A cast shoulder housing is open on one side, where drive boards and cables lie, and needs a removable cover that completes its rounded shape. From the crossing of the two drive axes, the edge of the opening, seen from the side, runs through (x, z) = (−80, −39), (−10, −39), (45, −33), (76, −14) and (89, 22), and on toward (93, 80) until it leaves the housing at the top; it is a raw cast edge. Four M3 threads lie 45.5 mm from the z axis, at ±66° and ±130° from x, on round faces 10 mm wide that are sunk 1 mm, to z = −29. Inside, cables near the z axis reach z = 50, and two braces stand at y = ±36 to ±41, from x = 27 on and up to z = 26. Behind the z axis, a passing link leaves a radius of 75 mm. The cover bears no load beyond a hand's push; 120 are made a year.

The cover's surface runs on from the housing's, so both read as one body. At 120 a year its deep shape with inner wells would not repay a mould; PA12 powder printing makes it in one piece, later smoothed and painted.

The wall is 2 mm, thinning to about 1.7 mm over the crown, enough for a cover that is only pushed by hand. A 1 mm gap, which widens to 1.4 mm where the edge runs aslant, follows the opening, because a cast edge varies too much for a closer seam.

Four wells of 9 mm lead from the outer skin down to the threaded faces. Each ends in a 5 mm foot that the screw clamps, so tightening does not bend the thin skin. Their 6.4 mm bores let screw and driver in from outside. Behind the axis the dome keeps to about 66 mm of radius, clear of the link. A groove 0.5 mm deep runs along part of the edge.

The part in FreeCAD (millimetres):

```python
"""Shoulder dome."""

import math
import FreeCAD as App
import Part
from FreeCAD import Vector

RING_AT = 72  # from the middle of the shoulder
DRAFT = 1.2  # of all castings
SLOPE = math.tan(math.radians(DRAFT))
CLEAR = 3.4  # clearance holes
FLANGE_T = 6
GEAR_HIGH = 29
DECK_T = 9  # the wall that a cartridge is screwed to
BULB = (
    (54.5, -68, -54.5, -68, 54.5), (55, -64, -58, -42, 56.5), (57, -61, -64, -12, 60.5), (59.5, -59, -62, 19, 64),
    (62.5, -57.5, -45, 46, 66), (67, -56, -17, 64, 66), (74, -54.5, 14, 67, 64.5), (84, -53, 45, 62, 61),
    (98, -51, 76, 55.5, 56), (115, -49, 105, 50.5, 51), (134, -47.5, 134, 47.5, 47.5))
SEAM = ((-80, -39), (-10, -39), (45, -33), (76, -14), (89, 22), (93, 80))  # of the dome, seen along Y
DOME_WALL = 2
DOME_FOOT = 5
DOME_GAP = 1
BRACE_X = 27
DOME_BAND = 14
POST_R = 45.5
POST_D = 9
POST_ANGLES = (66, 130)  # round the bending axis


def spline(points, start, end):
    """The cubic spline through points at the parameters 0, 1, 2..., with start and end as its full end derivatives."""
    n = len(points) - 1
    first, last = points[0] + start * (1 / 3), points[-1] - end * (1 / 3)

    # the inner poles solve a tridiagonal system
    diagonal = [3.5] + [4.0] * (n - 3) + [3.5]
    inner = [p * 6 for p in points[1:-1]]
    inner[0] = inner[0] - first * 1.5
    inner[-1] = inner[-1] - last * 1.5
    for i in range(1, n - 1):
        factor = 1 / diagonal[i - 1]
        diagonal[i] -= factor
        inner[i] = inner[i] - inner[i - 1] * factor
    inner[-1] = inner[-1] * (1 / diagonal[-1])
    for i in reversed(range(n - 2)):
        inner[i] = (inner[i] - inner[i + 1]) * (1 / diagonal[i])

    poles = [points[0], first] + inner + [last, points[-1]]
    curve = Part.BSplineCurve()
    curve.buildFromPolesMultsKnots(poles, [4] + [1] * (n - 1) + [4], [float(j) for j in range(n + 1)], False, 3)
    return curve.toShape()


def section(middle, way, long, high):
    """The outline round middle: long to each side along way, high to each side along Y. Both halves lean in from the middle by the draft."""
    lean, edges = SLOPE * high, []
    for side in (1, -1):
        fine = []
        for step in range(401):
            c, s = math.cos(step * math.pi / 400), math.sin(step * math.pi / 400) * (step < 400)
            fine.append(middle + way * ((long - lean * s) * c) + Vector(0, side * high * s, 0))
        run = [0.0]
        for a, b in zip(fine, fine[1:]):
            run.append(run[-1] + (b - a).Length)

        # evenly spaced points along the outline
        points, i = [fine[0]], 0
        for j in range(1, 18):
            s = run[-1] * j / 18
            while run[i + 1] <= s:
                i += 1
            points.append(fine[i] + (fine[i + 1] - fine[i]) * ((s - run[i]) / (run[i + 1] - run[i])))
        points.append(fine[-1])

        start = (way * -lean + Vector(0, side * high, 0)).normalize() * (run[-1] / 18)
        end = (way * -lean - Vector(0, side * high, 0)).normalize() * (run[-1] / 18)
        edges.append(spline(points, start, end))
    return Part.Wire(edges)


def bulb_body(wall=0):
    """Shoulder housing with its dome, from ring to ring; with wall, the room inside."""
    wires = []
    for ix, iz, ox, oz, half in BULB:
        inner, outer = Vector(ix, 0, iz), Vector(ox, 0, oz)
        long = (inner - outer).Length / 2 - wall
        way = (inner - outer).normalize()
        wires.append(section((inner + outer) * 0.5, way, long, half - wall))
    return Part.makeLoft(wires, True, False, False, 8)


def dome_zone(gap=0, reach=90):
    """All that lies on the dome's side of the seam, moving by the draft to each side of the parting."""
    seam = [Vector(x - gap, 0, z + gap) for x, z in SEAM]
    corner = Vector(seam[0].x, 0, 110)
    curve = Part.BSplineCurve()
    curve.interpolate(seam)
    middle = Part.Wire([
        curve.toShape(),
        Part.LineSegment(seam[-1], corner).toShape(),
        Part.LineSegment(corner, seam[0]).toShape(),
    ])
    shift = Vector(1, 0, -1) * (reach * SLOPE)
    return Part.makeLoft([
        middle.translated(shift - Vector(0, reach, 0)),
        middle,
        middle.translated(shift + Vector(0, reach, 0)),
    ], True, True)


# The top of the wall that carries the housing's bending cartridge
deck_z = -RING_AT + GEAR_HIGH + FLANGE_T + DECK_T

dome_posts = []
for angle in POST_ANGLES:
    for side in (1, -1):
        a = math.radians(side * angle)
        dome_posts.append(Vector(POST_R * math.cos(a), POST_R * math.sin(a), deck_z - 1))

dome = bulb_body().common(dome_zone(DOME_GAP))

band = dome_zone(DOME_BAND)
band = band.cut(band.translated(Vector(-1, 0, 1)))
band = band.common(Part.makeBox(200, 200, 200, Vector(BRACE_X, -100, -100)))
dome = dome.cut(band.cut(bulb_body(0.5)))

room = bulb_body(DOME_WALL)
for spot in dome_posts:
    room = room.cut(Part.makeCylinder(POST_D / 2, 140, spot))
dome = dome.cut(room)

for spot in dome_posts:
    dome = dome.cut(Part.makeCylinder(CLEAR / 2, 2 * DOME_FOOT + 2, spot - Vector(0, 0, DOME_FOOT + 1)))
    dome = dome.cut(Part.makeCylinder(6.4 / 2, 140, spot + Vector(0, 0, DOME_FOOT)))

result = dome
Part.show(result)
```
